- Ties a 15 mm toothed belt to the moving head of a laser cutter. Both belt ends lie on this part, backs down, under a toothed clamp.
- Datum: the belt's centre line and its back face.
- Clamp screws: four M3 from above, 10 mm to each side of the centre line and 32.5 mm each way along it.
- The head plate is 72 mm wide along the belt. Its back face stands 13 mm in front of the centre line. Two M4 screws come through it 4.5 mm below the belt's back, 10 mm each way along the belt, and reach 10.5 mm in.
- The gantry beam's face is 15 mm behind the centre line; the head slides past it.
- The head's guide block lies 10.5 mm below the belt's back.
- Drive force up to 250 N along the belt. Keep it light.
- 150 a year.

The space decides this part: 28 mm between head plate and beam, and 10.5 mm between belt and guide block. A block of 26.5 x 72 x 9 mm leaves 1.5 mm to the beam and 1.5 mm to the guide block.

It is milled from 6061-T6, which takes threads and adds little to the moving mass, and then anodised. The flat top is the belt's seat. The M3 threads go right through. Their screws clear the belt's edges by 1 mm and so guide it sideways.

The two M4 threads enter the front face at mid-thickness and are blind, tapped 12 mm deep for the 10.5 mm of screw.

The belt pulls 13 mm off the plate: 250 x 13 = 3.25 N m. The block's 72 mm length bears on the plate, so the more heavily loaded screw takes only about 55 N. Belt preload passes from one end to the other through the clamped joint and does not load these screws.

The part in build123d (millimetres):

```python
"""X belt anchor. The belt runs along y, centred on x = -53, with its back on z = 0; the head plate's back face is at x = -40."""

import math
from build123d import *

X, Y, Z = Vector(1, 0, 0), Vector(0, 1, 0), Vector(0, 0, 1)
SIDES = (-1, 1)
PITCH = {3: 0.5, 4: 0.7, 5: 0.8, 6: 1, 8: 1.25, 10: 1.5, 16: 2}
GUIDE = {20: dict(high=17.5, top=30, wide=44, long=77.5, holes=(36, 32), m=5, deep=6, sink=(9.5, 8.5)),  # HGR20 with HGH20CA
         15: dict(high=15, top=28, wide=34, long=61.4, holes=(26, 26), m=4, deep=5, sink=(7.5, 5.3))}  # HGR15 with HGH15CA
X_BEAM_FRONT = -905
X_BELT_X = -890
MOUNT = 60
HEAD_PLATE_T = 10
HEAD_HALF = 36
HEAD_FACE = -MOUNT / 2
HEAD_BACK = HEAD_FACE - HEAD_PLATE_T
HEAD_X = X_BEAM_FRONT + GUIDE[15]["top"] - HEAD_BACK
ANCHOR_T = 9
ANCHOR_REAR = -66.5
ANCHOR_SCREW_Y = 10
X_CLAMP_HOLES = [(X_BELT_X - HEAD_X + i * 10, k * 32.5) for i in SIDES for k in SIDES]
PLANES = {"x": Plane.YZ, "y": Plane.XZ, "z": Plane.XY}  # outlines are (y, z), (x, z) and (x, y)
AXES = {"x": X, "y": Y, "z": Z}
CUT = Mode.SUBTRACT
FROM_BASE = (Align.CENTER, Align.CENTER, Align.MIN)


def section_plane(axis, at):
    plane = PLANES[axis]
    return Plane(origin=AXES[axis] * at, x_dir=plane.x_dir, z_dir=plane.z_dir)


def outline(corners, plane=Plane.XY):
    """A sketch through corners (u, v) or (u, v, radius)."""
    ends = []
    for before, corner, after in zip(corners[-1:] + corners[:-1], corners, corners[1:] + corners[:1]):
        p, radius = Vector(*corner[:2]), corner[2] if len(corner) > 2 else 0
        a, b = (Vector(*before[:2]) - p).normalized(), (Vector(*after[:2]) - p).normalized()
        half = math.radians(a.get_angle(b)) / 2
        run = radius / math.tan(half) if radius else 0
        ends.append((p + a * run, p + (a + b).normalized() * (radius / math.sin(half) - radius) if radius else None, p + b * run))
    with BuildSketch(plane) as sketch:
        with BuildLine():
            for (start, middle, end), following in zip(ends, ends[1:] + ends[:1]):
                if middle is not None:
                    ThreePointArc(start, middle, end)
                if (following[0] - end).length > 1e-6:
                    Line(end, following[0])
        make_face()
    return sketch.sketch


def rectangle(u0, u1, v0, v1, radius=0):
    return [(u0, v0, radius), (u1, v0, radius), (u1, v1, radius), (u0, v1, radius)]


def plate(axis, corners, a, b, mode=Mode.ADD):
    """An outline extruded along the axis from a to b."""
    extrude(outline(corners, section_plane(axis, min(a, b))), abs(b - a), dir=AXES[axis], mode=mode)


def rods(points, along, d, length, mode=Mode.ADD):
    with Locations(*[Plane(origin=p, z_dir=along) for p in points]):
        Cylinder(d / 2, length, align=FROM_BASE, mode=mode)


def holes(points, along, d, depth):
    rods(points, along, d, depth, CUT)


def blind_taps(points, along, m, depth):
    """Tapped to depth and drilled three pitches deeper."""
    core, deep = round(m - PITCH[m], 1), depth + 3 * PITCH[m]
    holes(points, along, m, depth)
    holes(points, along, core, deep)
    with Locations(*[Plane(origin=Vector(p) + along * deep, z_dir=along) for p in points]):
        Cone(core / 2, 0, 0.3 * core, align=FROM_BASE, mode=CUT)


ANCHOR_OUTLINE = rectangle(ANCHOR_REAR, HEAD_BACK, -HEAD_HALF, HEAD_HALF, 1)

with BuildPart() as anchor:
    plate("z", ANCHOR_OUTLINE, -ANCHOR_T, 0)
    holes([(u, v, 0) for u, v in X_CLAMP_HOLES], -Z, 3, ANCHOR_T)
    blind_taps([(HEAD_BACK, k * ANCHOR_SCREW_Y, -ANCHOR_T / 2) for k in SIDES], -X, 4, 12)

result = anchor.part
```
